Two small gears of a servo turn freely, one above the other, on a fixed pin between the case's cover and its gear deck. Distances run down from the cover's thrust face.
- Cover: a seat reamed to Ø1.38 mm goes 2.5 mm up from the face. The pin must stay fixed in it.
- Deck: a Ø1.40 mm guide hole from 6.9 to 9.5 mm. The deck slides over the pin at assembly and is located by it.
- Gears: bores of at least Ø1.402 mm, filling the space between cover and deck, at 280 and 2,000 rpm, greased.
- Worst loads, sideways and for moments: 230 N at the thrust face and 195 N 5.2 mm down.
- Yearly need: 1,500.

The diameter has to be tight in one hole and free in the others. At Ø1.392 the pin is 0.012 mm tight in the cover, 0.008 mm free in the deck and at least 0.010 mm free in the gears. One plain diameter does all three, so it can be ground straight through.

Taken as a beam on two supports, the pin sees 195 × 5.2 × 1.7 / 6.9 = 250 N·mm, or about 940 MPa. That rules out soft steel, and so does the wear under the gears. I cut it from 100Cr6 bar, harden it and grind it.

It is 11.5 mm long: 2.5 mm in the seat, down to its floor, and 9 mm below the face. The tip then has about 1.8 mm of guide between the chamfers and stays 0.5 mm off the hole's bottom. Both ends have 0.15 mm chamfers, to start in either hole.

CAD program (FreeCAD, mm):

```python
"""Gear pin A, upright: its tip in the deck is on z = 0, and the cover's thrust face comes at z = 9."""

import FreeCAD as App
import Part
from FreeCAD import Vector

BORE_A = 1.4
PIN_PLAY = 0.008
UPPER_WIDTH = 2.5
ROOF = 0.3
SEAL_SEAT_H = 0.6
UPPER_TOP_Z = -(ROOF + SEAL_SEAT_H)
CEILING_Z = UPPER_TOP_Z - UPPER_WIDTH
PIN_A_TIP_Z = -12.4
PIN_SEAT_DEEP = 2.5
THIN_LEAD_IN = 0.15


def pin_size(bore, roof_z, tip_z):
    """Its diameter and its length."""
    return bore - PIN_PLAY, roof_z + PIN_SEAT_DEEP - tip_z


d, length = pin_size(BORE_A, CEILING_Z, PIN_A_TIP_Z)
part = Part.makeCylinder(d / 2, length, Vector(0, 0, 0))
part = part.makeChamfer(THIN_LEAD_IN, [e for e in part.Edges if isinstance(e.Curve, Part.Circle)])

result = part
Part.show(result)
```
